A cover is needed for the service opening in a boat's 4 mm clear deck. It keeps out spray; a sealed tub below protects the electronics, and users want to see in.

Datum is the hull's axis, y towards the hinges. The opening is 301 × 237 mm with 4.5 mm corners, centred at (0, 6). A strip under its sides and front supports the cover, flush with the deck.

It carries, on M3 screws:
- two hinges, at x = ±78 and ±122, y = 115.25
- a mast foot, at (±30, ±14), with a 120 mm disc bonded beneath
- a catch, at x = 35 and 55, y = -103
- a handle, at x = ±31, y = -69 and -91, with room to shift

An M12 cable gland sits at (-75, 48). A knock on the mast head is 50 N, 330 mm up. Twenty a year, for outdoor use.

Users must see through it and it must lie flush, so it is cut from the deck's own kind of sheet: 4 mm clear cast acrylic. Laser cutting makes the outline and all holes in one go, without a tool.

At 300 × 236 mm with 4 mm corners it leaves 0.5 mm all round, enough to swing without binding and small enough to turn spray. No seal is needed, since the tub has its own.

Hinge, catch and mast holes are 3.4 mm for M3. The handle's are 4.5 mm, which gives it room to shift, and the gland's hole is 12.2 mm.

The mast knock brings 50 × 0.33 = 16.5 N m into the plate. The bonded disc spreads that beyond the foot, so the whole cover needn't be thicker and stand above the deck. Acrylic is brittle at holes, so the screws are tightened lightly.

The part in CadQuery (millimetres):

```python
"""Hatch."""

import cadquery as cq

M3_HOLE = 3.4
M4_HOLE = 4.5
PLATE_T = 4
HATCH_L, HATCH_W, HATCH_Y, HATCH_CORNER, HATCH_GAP = 300, 236, 6, 4, 0.5
HINGE_X = 100
HINGE_HOLE = (9, 22)
HANDLE_Y = -80
HANDLE_SPAN = 62
HANDLE_HOLE_Y = 11
CATCH_AT = (45, -123)
CATCH_ARM = 20
CATCH_SCREW_X = 10
HATCH_GLAND_AT, HATCH_GLAND_HOLE = (-75, 48), 12.2
HINGE_Y = HATCH_Y + HATCH_W / 2 + HATCH_GAP / 2
FOOT_SCREWS = (60, 28)


def grid(length, width):
    return [(x * length / 2, y * width / 2) for x in (-1, 1) for y in (-1, 1)]


CATCH_SCREWS = [(CATCH_AT[0] + s * CATCH_SCREW_X, CATCH_AT[1] + CATCH_ARM) for s in (-1, 1)]
HATCH_SCREWS = [(s * HINGE_X + t * HINGE_HOLE[1], HINGE_Y - HINGE_HOLE[0]) for s in (-1, 1) for t in (-1, 1)]
HANDLE_HOLES = [(x, HANDLE_Y + y) for x, y in grid(HANDLE_SPAN, 2 * HANDLE_HOLE_Y)]

hatch = (
    cq.Workplane("XY")
    .center(0, HATCH_Y)
    .rect(HATCH_L, HATCH_W)
    .extrude(PLATE_T)
    .edges("|Z")
    .fillet(HATCH_CORNER)
)
for d, places in [(M4_HOLE, HANDLE_HOLES), (M3_HOLE, HATCH_SCREWS + CATCH_SCREWS + grid(*FOOT_SCREWS)), (HATCH_GLAND_HOLE, [HATCH_GLAND_AT])]:
    hatch = hatch.cut(cq.Workplane("XY").pushPoints(places).circle(d / 2).extrude(PLATE_T))

result = hatch
```
